- Carries one rear motor of a camera quadcopter. The same piece, turned over, serves the other side.
- Datum: the point on the body's centre line where both arms' middle lines cross. Each arm leaves it at 45 degrees to the rear.
- Motor axis 224.9 mm along the arm. Four M3 x 12 screws with 0.5 mm washers (7 mm across) come from below, on a 19 mm circle, at 45 degrees to the arm. They may enter the motor by 4.5 mm at most.
- A screw head, 5.7 mm across, stands out by 1.65 mm under the motor's middle.
- Two body plates clamp the arm, out to 57 mm, with M3 screws at 25 and 49 mm. Spacers are cut to its thickness.
- A strap crosses between the plates; its rear edge lies 4 mm behind the datum.
- Load: 40 N upward at the motor, and hard landings outdoors.
- 10,000 a year.

The 40 N act 176 mm beyond the outer clamp screw, which makes 7.0 N m. With a root 26 mm wide and 7.5 mm thick, the section through that 3.2 mm hole sees about 33 MPa. In 7075 this leaves more than ten times in hand for hard landings. The thickness also lets the motor screws enter by 4 mm, short of their limit.

Bending falls toward the motor, so the arm tapers to 16 mm. There it widens into a 25 mm square pad with 7 mm corners, which gives the screws' washers a full seat. A 9 mm hole clears the screw head under the shaft.

At the root, one cut lies on the body's centre line, where the two arms butt with about 0.14 mm between them. A second cut runs straight across the body, 8 mm behind the datum, and clears the strap by 4 mm.

The outline is symmetrical in thickness, so one program mills both sides' arms from plate. Both faces get a 0.6 mm chamfer.

The part in build123d (millimetres):

```python
"""Rear arm. The mitre butts against the other arm, which is the same piece turned over."""

import math
from build123d import *

MOTOR_X = 159
SWEEP = 45  # of the rear arms; the front arms stand square to the body
ARM_T = 7.5
M3_CLEAR = 3.2
ROOT_W, NECK_W, MOTOR_PAD, MOTOR_PAD_R, ARM_CHAMFER = 26, 16, 25, 7, 0.6
NECK_AT, NECK_R, ROOT_R, ROOT_GAP = 20, 10, 2, 0.1
MOTOR_PCD, SHAFT_RELIEF = 19, 9  # motor face: four M3 on a 19 mm circle
REAR_ROOT_L, REAR_BOLTS, REAR_ROOT_CUT = 60, (25, 49), 8
REAR_ARM_L = MOTOR_X / math.cos(math.radians(SWEEP))


def both(points):
    """Each point and its mirror image across the middle plane."""
    return [(side * x, *rest) for x, *rest in points for side in (1, -1)]


def square(pitch, y=0):
    return both([(pitch / 2, y - pitch / 2), (pitch / 2, y + pitch / 2)])


MOTOR_HOLES = square(MOTOR_PCD / math.sqrt(2))


def outline(points, radius=0):
    """A polygon through the points, with rounded corners."""
    with BuildSketch() as sketch:
        with BuildLine():
            Polyline(*points, close=True)
        make_face()
        if radius:
            fillet(sketch.vertices(), radius)
    return sketch.sketch


def arm(length, root_l, root, holes):
    """An arm along +x from the body's middle plane, with the motor at length."""
    with BuildPart() as part:
        with BuildSketch() as plan:
            neck = length - NECK_AT
            add(outline([*root, (root_l, -ROOT_W / 2), (neck, -NECK_W / 2), (length, -NECK_W / 2), (length, NECK_W / 2), (neck, NECK_W / 2), (root_l, ROOT_W / 2)]))
            fillet([v for v in plan.vertices() if v.X < root_l - 1], ROOT_R)
            with Locations((length, 0)):
                RectangleRounded(MOTOR_PAD, MOTOR_PAD, MOTOR_PAD_R)
            fillet([v for v in plan.vertices() if neck + 1 < v.X < length and abs(abs(v.Y) - NECK_W / 2) < 0.01], NECK_R)
        extrude(amount=ARM_T)
        chamfer(part.edges().filter_by(Axis.Z, reverse=True), ARM_CHAMFER)
        with Locations(*[(length + x, y) for x, y in MOTOR_HOLES], *[(x, 0) for x in holes]):
            Hole(M3_CLEAR / 2)
        with Locations((length, 0)):
            Hole(SHAFT_RELIEF / 2)
    return part.part


side, cut = ROOT_W / 2, REAR_ROOT_CUT * math.sqrt(2)

result = arm(REAR_ARM_L, REAR_ROOT_L, [(side + ROOT_GAP, side), (cut / 2 + ROOT_GAP, cut / 2), (cut + side, -side)], REAR_BOLTS)
```
